The middle body of a micro servo holds motor and sensor below its gears; 100,000 a year are needed, each passing a 19.9 × 8.7 mm cut-out, between covers at z 7.0 and 14.7 (x, y from the body's centre, z from the servo's floor). From below come a 6.0 mm motor with a 3.0 mm nose at (-6.33, 0) and a 6.3 mm sensor with a 0.9 mm key slot at -x and a 1.2 mm shaft at (5.7, 0), both shouldered at z 13.7; from above come 0.8 mm pins at (-2.77, -0.5) and (1.3, 0), bottoming at z 13.7 and 12.5, with gears resting at 14.8 and 14.95. A 6.64 mm wheel turns on the second pin, a 2.4 mm gear foot presses 40 N down at z 16.25 round the sensor's shaft, and 1.0 mm screws pass at (-8.9, -3.3) and (-2.0, 3.3), with cover pegs up to 0.78 mm at (-8.9, 3.3), (8.9, ±3.3) and (-0.9, -3.4).

Everything hangs from one deck, 1.0 mm thick, so a single moulding sets all four shaft lines. PA6 in a straight-pull mould fills the thin walls, 0.39 mm at the motor's end and 0.28 mm outside the screw holes.

The motor's pocket is 6.04 mm, which leaves a film for adhesive, and a 3.04 mm hole centres its nose. The sensor's pocket has a key, so it fits one way only.

A pedestal rises from the deck to z 16.25. Its 1.22 mm bore guides the sensor's shaft over 2.25 mm, and its top takes the 40 N at about 15 MPa. The 6.64 mm wheel would hit a full pedestal, so a 6.9 mm recess cuts through its side and leaves 0.34 mm beside the bore. The bore needs only 0.02 mm of play, so its core pin is lapped to size after the first shots.

Pin holes are blind and 0.78 mm, a light press. Pegs get 0.8 mm holes and screws 1.1 mm.

The model, in FreeCAD:

```python
"""Middle case."""

import math
import FreeCAD as App
import Part
from FreeCAD import Vector

LENGTH = 19.6
WIDTH = 8.4
SEAM_Z = 7.0
DECK_Z = 14.7
CORNER_R, EDGE_R = 0.4, 0.2
DRAFT = 0.5
WALL = 0.8
ROOM_R = 2.6  # inside corners, which leave columns for pegs and screws
LEAD_IN, FUNNEL = 0.1, 0.3
PLAY = 0.1  # between mouldings
CORNER_X, RIM_Y = 8.9, 3.3
CORNER_PEGS = [(-CORNER_X, RIM_Y), (CORNER_X, RIM_Y), (CORNER_X, -RIM_Y)]
SIDE_PEG = (-0.9, -3.4)
PEG_HOLE = 0.8
PEG_L = 0.9
CORNER_SCREW, SIDE_SCREW = (-CORNER_X, -RIM_Y), (-2.0, RIM_Y)
SCREWS = [CORNER_SCREW, SIDE_SCREW]
SCREW_HOLE = 1.1
COLUMN_D = 2.1
HUB_D = 1.4
A_TO_B, B_TO_C, C_TO_D, B_ASIDE = 3.6, 4.1, 4.4, 0.5
B_ANGLE, A_ANGLE = math.asin(B_ASIDE / B_TO_C), math.asin(B_ASIDE / A_TO_B)
D = (5.7, 0)
C = (D[0] - C_TO_D, 0)
B = (C[0] - B_TO_C * math.cos(B_ANGLE), -B_ASIDE)
A = (B[0] - A_TO_B * math.cos(A_ANGLE), 0)
END_PLAY = 0.05
PINION_1_Z = 14.85
WHEEL_2_Z = 15.0
WHEEL_3_Z = 16.3
PIN_D = 0.8
PIN_B_Z = 13.7
PIN_C_Z = 12.5
PIN_GRIP = 0.02
RUNNING_PLAY = 0.02
DECK_T = 1.0
RECESS_D, RECESS_DEEP, PEDESTAL_D = 6.9, 0.3, 3.4
PIN_BOSS_D, THRUST_D = 2.2, 1.8
POT_POCKET_Z, POT_POCKET_WALL = 11.6, 0.6
GLUE_GAP = 0.04
MOTOR_D = 6
MOTOR_Z = DECK_Z - DECK_T
NOSE_D = 3.0
POT_D = 6.3
POT_H = 2.6
POT_SHAFT = 1.2
POT_KEY = 0.9
LEAN = math.tan(math.radians(DRAFT))


def outline(x_min, x_max, y, r_left, r_right, z):
    """A rectangle from -y to y at height z, with its left and right corners rounded (0: sharp)."""
    corners = []
    for x, side_y, r, start in ((x_min + r_left, -y + r_left, r_left, 180),
                                (x_max - r_right, -y + r_right, r_right, 270),
                                (x_max - r_right, y - r_right, r_right, 0),
                                (x_min + r_left, y - r_left, r_left, 90)):
        center = Vector(x, side_y, z)
        ends = [center + Vector(r * math.cos(math.radians(a)), r * math.sin(math.radians(a)), 0)
                for a in (start, start + 90)]
        corners.append((center, r, start, ends))
    edges = []
    for i, (center, r, start, ends) in enumerate(corners):
        edges.append(Part.makeLine(corners[i - 1][3][1], ends[0]))
        if r > 0:
            edges.append(Part.makeCircle(r, center, Vector(0, 0, 1), start, start + 90))
    return Part.Wire(edges)


def drafted_block(x_min, x_max, y, r_left, r_right, low_z, high_z):
    """A block with draft, which narrows upward."""
    inset = (high_z - low_z) * LEAN
    bottom = outline(x_min, x_max, y, r_left, r_right, low_z)
    top = outline(x_min + inset, x_max - inset, y - inset,
                  r_left - inset if r_left else 0, r_right - inset if r_right else 0, high_z)
    return Part.makeLoft([bottom, top], True, True)


def cylinder(at, d, low_z, high_z):
    return Part.makeCylinder(d / 2, high_z - low_z, Vector(*at, low_z))


def drafted(at, d, small_z, large_z):
    """A round post or pocket with draft, d across at small_z and wider toward large_z."""
    high = abs(large_z - small_z)
    radii = (d / 2, d / 2 + high * LEAN) if large_z > small_z else (d / 2 + high * LEAN, d / 2)
    return Part.makeCone(*radii, high, Vector(*at, min(small_z, large_z)))


def fillet_top(shape, z, r):
    return shape.makeFillet(r, [e for e in shape.Edges if e.CenterOfMass.z > z - 0.01])


def middle_case_skin():
    skin = drafted_block(-LENGTH / 2, LENGTH / 2, WIDTH / 2, CORNER_R, CORNER_R, SEAM_Z, DECK_Z)
    # the pedestal is the lower bearing of the output line and takes its thrust; wheel 2 runs in a recess cut through its side
    skin = skin.fuse(drafted(D, PEDESTAL_D, WHEEL_3_Z - END_PLAY, DECK_Z))
    skin = skin.cut(cylinder(C, RECESS_D, DECK_Z - RECESS_DEEP, WHEEL_3_Z))
    # thrust pads and pin holes
    for at, d, pad, floor in ((B, HUB_D, PINION_1_Z, PIN_B_Z), (C, THRUST_D, WHEEL_2_Z, PIN_C_Z)):
        top = pad - END_PLAY
        hole_r, mouth_r = (PIN_D - PIN_GRIP) / 2, PIN_D / 2 + LEAD_IN
        sink = mouth_r - hole_r
        skin = skin.fuse(cylinder(at, d, DECK_Z - RECESS_DEEP, top)).removeSplitter()
        skin = skin.cut(cylinder(at, 2 * hole_r, floor, top))
        skin = skin.cut(Part.makeCone(hole_r, mouth_r, sink, Vector(*at, top - sink)))
    return skin.cut(cylinder(SIDE_PEG, PEG_HOLE, DECK_Z - PEG_L - 0.2, DECK_Z))


case = middle_case_skin()

# room for the potentiometer, less what stands in it
room = drafted_block(A[0] + MOTOR_D / 2 + WALL, LENGTH / 2 - WALL, WIDTH / 2 - WALL, 0, ROOM_R, SEAM_Z, MOTOR_Z)
room = fillet_top(room, MOTOR_Z, EDGE_R)
for at, d, end in ((SIDE_SCREW, COLUMN_D, SEAM_Z), (B, PIN_BOSS_D, PIN_B_Z - WALL), (C, PIN_BOSS_D, POT_POCKET_Z), (SIDE_PEG, COLUMN_D, MOTOR_Z - WALL),
                   (D, POT_D + PLAY + 2 * POT_POCKET_WALL, POT_POCKET_Z)):
    room = room.cut(drafted(at, d, end, MOTOR_Z))
case = case.cut(room)

# the potentiometer's keyed pocket
key = POT_KEY - PLAY
pot_pocket = drafted(D, POT_D + PLAY, MOTOR_Z, POT_POCKET_Z)
pot_pocket = pot_pocket.cut(Part.makeBox(key, key, POT_H, Vector(D[0] - POT_D / 2 - key / 2, -key / 2, MOTOR_Z - POT_H)))
case = case.cut(pot_pocket)

# motor pocket
motor_pocket = drafted(A, MOTOR_D + GLUE_GAP, MOTOR_Z, SEAM_Z)
case = case.cut(fillet_top(motor_pocket, MOTOR_Z, 0.3))
case = case.cut(cylinder(A, NOSE_D + GLUE_GAP, MOTOR_Z, DECK_Z))

# bore for the potentiometer's shaft
bore_d = POT_SHAFT + RUNNING_PLAY
case = case.cut(cylinder(D, bore_d, MOTOR_Z, WHEEL_3_Z))
case = case.cut(Part.makeCone(bore_d / 2 + FUNNEL, bore_d / 2, FUNNEL, Vector(*D, MOTOR_Z)))

for at in SCREWS:
    case = case.cut(cylinder(at, SCREW_HOLE, SEAM_Z, DECK_Z))
for at in CORNER_PEGS:
    case = case.cut(cylinder(at, PEG_HOLE, SEAM_Z, DECK_Z))

result = case.removeSplitter()
Part.show(result)
```
